Each side of a foam aircraft body needs a hard face where the wing slides on: two per aircraft, 6,000 a year.

Datum: wing leading edge, heights from the belly. The face must follow the wing's section. Lower and upper edges are at 42.5 and 57.8 mm (12 aft), 39.8 and 63.5 (29 aft), 36.5 and 69.0 (88 aft), 35.9 and 66.2 (132 aft). The body's recess for it ends 135 mm aft and is 2 mm deep.

Through it pass two carbon tubes, 7.8 mm at 40 aft and 55.5 high, and 5.8 mm at 126 aft and 53 high. A flat locking tongue, 14 × 2 mm, passes at 70 aft and 51 high. A three-pole connector, 12 mm tall and 5.2 wide with its two upper corners bevelled by 1.5, is glued in at 104 aft and 47 high.

In a hard turn the wing pushes up with 31 N. The two faces and the tubes must line up without measuring.

The foam alone would wear and give under the tubes. Plywood of 2 mm fills the recess flush, glues well to foam and weighs little. It is laser cut, which makes the section's curve and all openings in one go without a tool.

The tube holes are 8 and 6 mm, 0.2 over the tubes. That is close enough for the rib to ride on them while its glue sets, so the tubes themselves line it up. If the front hole takes all 31 N, the bearing stress is 31 / (8 × 2) = 2 MPa.

The tongue's slot is 14.2 × 2.2 mm. The connector's seat is 12.1 × 5.3 mm and repeats the two bevels, so the connector can only go in one way up. Two windows with 5 mm corners, 20 × 11 and 12 × 20 mm, take out weight where nothing passes. At least 4 mm of wood remains between the rear window and the connector.

CAD program (FreeCAD, mm):

```python
"""Root rib. The fuselage's rib. It rides on the spars while its glue sets, so they pass."""

import math
import FreeCAD as App
import Part
from FreeCAD import Vector

PLY = 2  # birch plywood
PLAY = 0.2  # of tubes, tabs and lips in their seats
ROOT_X = 74
KINK_X, KINK_Y = 108, 279  # the trailing edge runs square inboard of this corner
LEAD_SWEEP, TRAIL_SWEEP = 6, 22  # forward
ROOT_Z, DIHEDRAL, INCIDENCE = 48, 1.2, 0.9  # of the chord plane
TRAIL_T = 3
FOIL = [(1, 1.55, -0.95), (4, 3.4, -1.8), (10, 5.4, -2.6), (20, 7, -3.1), (30, 7.5, -3.3), (45, 6.7, -3.2),
        (60, 4.9, -2.75), (75, 2.65, -2), (88, 0.95, -1.1), (100, 0, 0)]
RIB_END = 135
RIB_WINDOWS, WINDOW_CORNER = [(21, 51, 20, 11), (91, 52, 12, 20)], 5  # y, z, length, height
SPARS = [(40, 55.5, 8, 620, PLAY), (126, 53, 6, 400, 1)]
LOCK_Y = 70
LOCK_Z = 50
TONGUE_W = 14
LEAD_Y = 104
LEAD_Z = 47
MR30 = (12, 12, 5.2, 1.5)  # connector in the wing joint: length, width, height, keying bevel


def tan(angle):
    return math.tan(math.radians(angle))


def outline(points):
    """A polygon."""
    corners = [Vector(x, y, 0) for x, y in points]
    return Part.Face(Part.makePolygon(corners + corners[:1]))


def lead_y(x):
    return -(x - ROOT_X) * tan(LEAD_SWEEP)


def trail_y(x):
    return KINK_Y - (x - KINK_X) * tan(TRAIL_SWEEP)


def chord(x):
    return trail_y(x) - lead_y(x)


def station_y(x, station):
    return lead_y(x) + chord(x) * station / 100


def chord_z(x, y):
    return ROOT_Z + (x - ROOT_X) * tan(DIHEDRAL) - y * tan(INCIDENCE)


def section(x):
    """The wing's section at x: from the trailing edge over the top, round the nose and back."""
    stations = [*[(s, up, 1) for s, up, _ in reversed(FOIL)], (0, 0, 0), *[(s, low, -1) for s, _, low in FOIL]]
    points = []
    for s, h, side in stations:
        y = station_y(x, s)
        points.append(Vector(x, y, chord_z(x, y) + (chord(x) * h + side * s * TRAIL_T / 2) / 100))
    curve = Part.BSplineCurve()
    curve.interpolate(Points=points, Parameters=[10.0 - side * math.sqrt(s) for s, _, side in stations])
    return curve.toShape()


def keyed(size, shrink):
    """A connector's section: two bevelled corners key the plug."""
    w, h, bevel = size[1] / 2 - shrink, size[2] / 2 - shrink, size[3]
    return outline([(-w, -h), (w - bevel, -h), (w, bevel - h), (w, h - bevel), (w - bevel, h), (-w, h)])


def rib_plate():
    """The rib's outline, its two windows and the seat of the MR30 connector. It lies flat: x aft, y up."""
    curve = section(ROOT_X)
    points = [curve.valueAt(curve.getParameterByLength(curve.Length * k / 120)) for k in range(20, 101)]
    points = [Vector(p.y, p.z, 0) for p in points]
    spline = Part.BSplineCurve()
    spline.interpolate(points)
    wire = Part.Wire([spline.toShape(), Part.makeLine(points[-1], points[0])])
    plate = Part.Face(wire).extrude(Vector(0, 0, PLY))

    cuts = [Part.makeBox(200, 200, 3 * PLY, Vector(RIB_END, -50, -PLY))]
    seat = keyed(MR30, -PLAY / 4).rotated(Vector(0, 0, 0), Vector(0, 0, 1), 90)
    cuts.append(seat.translated(Vector(LEAD_Y, LEAD_Z, 0)).extrude(Vector(0, 0, PLY)))
    for y, z, length, height in RIB_WINDOWS:
        window = Part.makeBox(length, height, PLY, Vector(y - length / 2, z - height / 2, 0))
        upright = [e for e in window.Edges if e.BoundBox.ZLength > PLY / 2]
        cuts.append(window.makeFillet(WINDOW_CORNER, upright))
    return plate.cut(cuts)


cuts = [Part.makeCylinder(bore / 2, PLY, Vector(y, z, 0)) for y, z, bore, *_ in SPARS]
slot_l, slot_h = TONGUE_W + PLAY, PLY + PLAY
cuts.append(Part.makeBox(slot_l, slot_h, PLY, Vector(LOCK_Y - slot_l / 2, LOCK_Z + PLY / 2 - slot_h / 2, 0)))
rib = rib_plate().cut(cuts)

result = rib
Part.show(result)
```
